Where a 16 mm lead leaves the handle of a car charging connector, this part keeps it from kinking at the edge and stops rain from following it inside. The handle's end wall is 3 mm thick with a 22 mm hole, split across the middle between two halves that close round the part. Behind the wall the room is at least 28 mm across, and a cable clamp begins 8 mm from the outer face; the clamp takes any pull, so only bending arrives here, each time the lead is coiled or plugged in, at -25 to +40 °C. It is threaded on over the lead's cut end, before the contacts are fitted, and 20,000 are needed a year.

Bending and sealing both ask for something soft that fits tightly, so I mould it in TPE.

The 23 mm neck is squeezed into the 22 mm hole as the halves close, which seals it. Shoulders of 25 mm inside and 26 mm outside, 3.2 mm apart, catch the wall, so no fastener is needed. The inner one ends 5.5 mm behind the outer face, clear of the clamp.

Outside, the sleeve runs 27 mm along the lead and tapers from 26 to 22 mm. Its wall falls from about 5 mm to 3.4 mm, so it is stiffest at the handle and yields toward the tip, and the bend is spread out. Four grooves 1.2 mm deep make it more supple.

The bore narrows from 16 mm at the inner end to 15.2 mm at the tip, which stretches 5% over the jacket and keeps water out. The same taper lets the core slide out of the inner end. The mould parts along the axis, so the grooves and shoulders release.

The part in CadQuery (millimetres):

```python
"""Boot. Drawn free: the halves squeeze its neck, and its tip is stretched over the jacket. z = 0 at the handle's tail."""

import math
import cadquery as cq

DRAFT = 0.7  # degrees, of the bore
VEHICLE_D = 16
BOOT_NECK, BOOT_D, BOOT_TIP, BOOT_L = 22, 26, 22, 27


def lean(height, angle=DRAFT):
    return abs(height) * math.tan(math.radians(angle))


def turned(*points):
    """A solid of revolution about z, from (diameter, z) points."""
    return (
        cq.Workplane("XZ")
        .polyline([(d / 2, z) for d, z in points])
        .close()
        .revolve(360, (0, 0, 0), (0, 1, 0))
    )


def post(d, tip, root):
    """A drafted boss or core pin: d across at z = tip, wider at z = root."""
    return turned((0, tip), (d, tip), (d + 2 * lean(root - tip), root), (0, root))


boot_bore = post(VEHICLE_D - 0.8, BOOT_L, -6)

boot = turned(
    (0, -5.5),
    (BOOT_D - 1, -5.5),
    (BOOT_D - 1, -3.2),
    (BOOT_NECK + 1, -3.2),
    (BOOT_NECK + 1, 0),
    (BOOT_D, 0),
    (BOOT_TIP, BOOT_L),
    (0, BOOT_L),
)
for z in range(5, BOOT_L - 2, 5):
    root = BOOT_D - (BOOT_D - BOOT_TIP) * z / BOOT_L - 2.4
    boot = boot.cut(turned((root, z - 0.6), (BOOT_D, z - 1), (BOOT_D, z + 1), (root, z + 0.6)))
boot = boot.cut(boot_bore)

result = boot
```
